The upper arm of a small robot needs a hollow link between two joint housings. Their sockets face each other, mouths 125.85 mm apart.

- Shoulder end: socket Ø86 outside, bore Ø79 with a ledge 10 mm deep, then a Ø76 sealing bore to 14.3 mm. Ten radial M3 screws sit 6 mm from the mouth, the first at 18°.
- Elbow end: socket Ø75 outside, bore Ø68 with a ledge 9 mm deep, then Ø65 to 13.3 mm. Eight M3 sit 5 mm from the mouth, the first at 22.5°.

Each socket has a slot 3.04 mm wide at 0° for a Ø3 dowel. Screws are countersunk and 8 mm long. Their heads lie in a rebate at each mouth, Ø84.6 over 10 mm at the shoulder and Ø73.6 over 9 mm at the elbow, under a flat rubber ring. The link takes 56 Nm from the drives, and up to 116 Nm when a brake catches the arm, in bending or twist. It carries power and bus wires inside and a hose strap outside, and must seal to IP64. Weight counts. One per robot, 2,000 a year.

Everything here is round, so the link is turned from 6061 and then drilled; no casting tool is needed. The middle is Ø66 with a 4 mm wall. At 116 Nm that gives 116,000 / 11,390 = 10 MPa, and the tube bends by only about 0.035 mm over its length.

Each end flares at 45° to the socket's size and carries a spigot with 0.02 mm of radial play. The spigot's end stops on the socket's ledge. The outer shoulder stays 0.1 mm clear of the mouth, so only one face sets the length.

Beyond that stop is a slimmer nose with a groove 2 mm wide for a 1.5 mm O-ring, which clears the screw holes on its way in. At the shoulder end the bore widens to Ø68, so the larger spigot is not needlessly heavy. Its wall of 5.5 mm holds the screw threads, and a pressed dowel at each end sets the angle. The screw holes run through into the bore and so bypass the O-ring; the screws go in with medium thread locker, which seals their threads.

The model, in CadQuery:

```python
"""Upper tube. Z runs along it, from the shoulder socket's mouth at z = 0 to the elbow socket's."""

import math
import cadquery as cq

UPPER_ARM = 243.65
PORT_STEP = 0.5
REBATE = 1.2
SPIGOT_PLAY = 0.02
LEAD_IN = 0.4
CLOCK_D = 3
CLOCK_IN = 3.5
CLOCK_AT = 2.5
NOSE_STEP = 1.5
NOSE_L = 4
NOSE_PLAY = 0.03
CORD_GROOVE = (2, 1.15)


class JointSize:
    """One of the robot's three joint modules. The tube needs only its socket's sizes and place."""

    def __init__(s, r, port, socket_wall, coupling_m, coupling_l, coupling_n, screw_at):
        s.r = r
        s.port = port
        s.coupling_m = coupling_m
        s.coupling_l = coupling_l
        s.coupling_n = coupling_n
        s.screw_at = screw_at
        s.socket_l = s.screw_at + 4
        s.socket_r = s.r - socket_wall
        s.nose_r = s.socket_r - NOSE_STEP


SIZE_2 = JointSize(r=43.5, port=65.8, socket_wall=4, coupling_m=3, coupling_l=8, coupling_n=10, screw_at=6)
SIZE_1 = JointSize(r=38, port=52, socket_wall=4, coupling_m=3, coupling_l=8, coupling_n=8, screw_at=5)
UPPER_TUBE_R, UPPER_TUBE_WALL = 33, 4
UPPER_TUBE_L = UPPER_ARM - SIZE_2.port - SIZE_1.port
FLARE_LAND, FLARE_ANGLE, FLARE_R, SPIGOT_WALL = 3.5, 45, 9, 5.5
DOWEL_PRESS = 0.03  # a dowel's tight hole is cut with an undersize reamer


def tan(angle):
    return math.tan(math.radians(angle))


def half_section(*corners):
    """The sketch that is revolved about Z. A corner is (r, z), (r, z, chamfer) or (r, z, 0, fillet)."""
    points = [c[:2] for c in corners]
    section = cq.Sketch().polygon(points + points[:1])
    for r, z, *edge in corners:
        if edge:
            section.reset().vertices(cq.selectors.NearestToPointSelector((r, z, 0)))
            if len(edge) == 1:
                section.chamfer(edge[0])
            else:
                section.fillet(edge[1])
    return section.reset()


def radial_hole(r, z, d, deep):
    """The cutter of a hole that starts on the +X side at radius r and runs inward."""
    return cq.Workplane("YZ", origin=(r, 0, z)).circle(d / 2).extrude(-deep)


def spigot_holes(tube, s, mouth, way):
    screw = radial_hole(s.r - REBATE, mouth - way * s.screw_at, s.coupling_m, s.coupling_l + 3)
    for k in range(s.coupling_n):
        tube = tube.cut(screw.rotate((0, 0, 0), (0, 0, 1), (k + 0.5) * 360 / s.coupling_n))
    # the dowel clocks the coupling in a slot of the socket
    z = mouth - way * CLOCK_AT
    tube = tube.cut(radial_hole(s.socket_r, z, CLOCK_D - DOWEL_PRESS, CLOCK_IN))
    return tube.cut(radial_hole(s.socket_r, z, CLOCK_D - 0.2, SPIGOT_WALL + 1))


def nose_corners(s, z):
    """On a spigot that points down and stops at z: from that shoulder to the end of its nose."""
    nose = s.nose_r - NOSE_PLAY
    return [(s.socket_r - SPIGOT_PLAY, z, LEAD_IN), (nose, z), (nose, z - NOSE_L, 0.3)]


def o_ring_groove(tube, s, mouth, way):
    wide, deep = CORD_GROOVE
    z = mouth - way * (s.socket_l + NOSE_L / 2)
    groove = (
        cq.Workplane("XY", origin=(0, 0, z - wide / 2))
        .circle(s.nose_r)
        .circle(s.nose_r - deep)
        .extrude(wide)
    )
    return tube.cut(groove)


def tube_section(root, tip, r, wall, length):
    """A tube between two sockets: at each end it flares to the socket's size and carries a spigot."""
    def end(s, z, way):
        lip, spigot = s.r - PORT_STEP, s.socket_r - SPIGOT_PLAY
        flare, bore = (lip - r) / tan(FLARE_ANGLE), max(s.socket_r - SPIGOT_WALL, r - wall)
        corners = [(r, FLARE_LAND + flare, 0, FLARE_R), (lip, FLARE_LAND, 0, 2), (lip, 0.1), (spigot, 0.1),
                   *nose_corners(s, -s.socket_l), (bore, -s.socket_l - NOSE_L, LEAD_IN)]
        if bore > r - wall:
            corners += [(bore, FLARE_LAND), (r - wall, FLARE_LAND + flare)]
        return [(c[0], z + way * c[1], *c[2:]) for c in corners]
    return half_section(*end(root, 0, 1)[::-1], *end(tip, length, -1))


UPPER_TUBE = (SIZE_2, SIZE_1, UPPER_TUBE_R, UPPER_TUBE_WALL, UPPER_TUBE_L)


def make_tube(root, tip, r, wall, length):
    tube = (
        cq.Workplane("XZ")
        .placeSketch(tube_section(root, tip, r, wall, length))
        .revolve(360, (0, 0, 0), (0, 1, 0))
    )
    for s, mouth, way in ((root, 0, 1), (tip, length, -1)):
        tube = o_ring_groove(tube, s, mouth, way)
        tube = spigot_holes(tube, s, mouth, way)
    return tube


result = make_tube(*UPPER_TUBE)
```
